At the top of a press's stroke, a crossbar in the slide runs up against two adjustable screws and pushes the finished part out of the punch. Design the holder for one screw; it must fit left and right.

It mounts on the frame's upright front face, which has two M10 threads, 18 mm deep, one 28 mm below the other. Take the face and the upper thread as datums.

The screw is M16 x 120 with a square head, set from above and locked by a thin nut. Its axis is upright, 35 mm in front of the face and in line with the threads. Its tip is set anywhere from level with the upper thread to 42 mm below it.

The bar moves up and down under the screw. Its rear side is 25 mm from the face, and it passes in front of both threads.

Each screw takes 5 kN upward, 65 times a minute at most. Yearly number: 120.

The screw pushes up 35 mm in front of the frame, a moment of 5 kN x 35 mm = 175 N m. It presses the bracket's top edge to the frame and pulls at the bolts below. So I put the shelf on top and let the leg hang down past the bolts.

The leg is 10 mm thick and 40 mm wide. If the bolts share the moment by their distance from the top edge, they pull with 1.1 and 1.9 kN. Just below the 9 mm corner radius that gives (1.1 x 9 + 1.9 x 37) N m / 667 mm³ = 120 N/mm², which S235 bears. A thicker leg would cost room: with a 2.5 mm washer and a 10 mm head, only 2.5 mm remain to the bar.

The shelf is 22 mm thick, for a good length of M16 thread. Its underside lies 18 mm above the screw's highest tip, so the bar meets only the screw.

The shape is milled from bar and painted. It is symmetrical, so it fits both sides.

The part in OpenSCAD (millimetres):

```openscad
/* Knockout bracket. x = 0 is the frame's face, and z = 0 is the bracket's top, 40 mm above the upper thread. */

$fn = 96;

LIP_X = 35;
BRACKET_T = 10;
BRACKET_W = 40;
BRACKET_H = 82;
BRACKET_SHELF = 22;
BRACKET_TIP = 18;
BRACKET_HOLES = [40, 68];
BRACKET_ROUND = 2;
BRACKET_FILLET = 9;
SCREW_CLEARANCE = 11;  // M10
KNOCK_THREAD = 16;     // M16
eps = 0.01;


// An angle that hangs on the face x = 0, with its shelf under z = 0, as (x, z).
module angle_side(reach) {
    tip = -reach - BRACKET_TIP;
    spare = 2 * BRACKET_ROUND;

    intersection() {
        // The spare material keeps the corners on x = 0 sharp.
        offset(r = BRACKET_ROUND) offset(delta = -BRACKET_ROUND)
            offset(r = -BRACKET_FILLET) offset(delta = BRACKET_FILLET)
                polygon([
                    [spare, 0],
                    [tip, 0],
                    [tip, -BRACKET_SHELF],
                    [-BRACKET_T, -BRACKET_SHELF],
                    [-BRACKET_T, -BRACKET_H],
                    [spare, -BRACKET_H]
                ]);
        translate([tip - 1, -BRACKET_H - 1])
            square([-tip + 1, BRACKET_H + 2]);
    }
}

module angle_block(reach) {
    difference() {
        rotate([90, 0, 0])
            linear_extrude(height = BRACKET_W, center = true)
                angle_side(reach);
        for (z = BRACKET_HOLES)
            translate([-BRACKET_T - eps, 0, -z])
                rotate([0, 90, 0])
                    cylinder(d = SCREW_CLEARANCE, h = BRACKET_T + 2 * eps);
    }
}

difference() {
    angle_block(LIP_X);
    translate([-LIP_X, 0, -BRACKET_SHELF - eps])
        cylinder(d = KNOCK_THREAD, h = BRACKET_SHELF + 2 * eps);
}
```
